We need the shaft that carries a hand crank's torque to a worm deep inside an iron slide, 150 a year. All lengths count from the worm's middle, positive toward the crank.

- Slide: a 20 mm bore, blind at -68 and open at its outer face at 248. It is interrupted by the worm's pocket from -42.1 to 42.1.
- Worm: bore 20 from -41 to 41, with a 6 mm cross hole at 33 for a pin. It takes its own thrust.
- Crank socket: 34 mm outside. From its mouth it is bored 24.5 for 14 mm, then has a 17 mm square down to 39 mm. A set screw bears on one flat 26 mm from the mouth. The socket must stay clear of the slide's face.

The shaft goes in from the crank's side after the worm. Torque is up to 26 N m, by hand, a few times a week. Coolant splashes the outer end.

This is a slow, lightly loaded shaft, so plain C45 running directly in the iron bore is enough. It is turned from bar, the journal is ground to 19.96 mm, and the whole is blackened against splashes.

The journal runs from -66, 2 mm short of the blind end, to 249. It is carried on both sides of the worm. A 6 mm hole at 33 is reamed for the worm's pin.

A 28 mm collar, 4 mm thick, follows 1 mm outside the slide's face. It is larger than the socket's 24.5 mm mouth, so the socket stops on it and never rubs on the slide.

The square is milled 16.92 mm across, which slides into the 17 mm socket. At 36 mm long it fills 22 mm of the socket's square, lies under the set screw, and stays 3 mm off the bottom. It is also the weakest section: 26 N m gives about 26 N/mm2 in torsion.

The model, in CadQuery:

```python
"""Worm shaft. Its square takes the hand crank."""

import cadquery as cq

RUN = 0.04
SLIDE_HALF = 245
WORM_PIN = 33
CRANK_SQUARE = 17

START = -66
EDGE = 0.5

half = CRANK_SQUARE / 2 - RUN

# A shaft with a collar, with both ends chamfered.
shaft = (
    cq.Workplane("XY", origin=(0, 0, START))
    .circle((20 - RUN) / 2)
    .extrude(SLIDE_HALF + 4 - START)
    .faces(">Z")
    .workplane()
    .circle(28 / 2)
    .extrude(4)
    .faces("<Z")
    .edges()
    .chamfer(EDGE)
    .faces(">Z")
    .edges()
    .chamfer(EDGE)
)

# The crank square
shaft = shaft.union(
    cq.Workplane("XY", origin=(0, 0, SLIDE_HALF + 8))
    .rect(2 * half, 2 * half)
    .extrude(36)
)

# The worm's pin hole
shaft = shaft.cut(
    cq.Workplane("YZ", origin=(0, 0, WORM_PIN))
    .circle(6 / 2)
    .extrude(10, both=True)
)

result = shaft
```
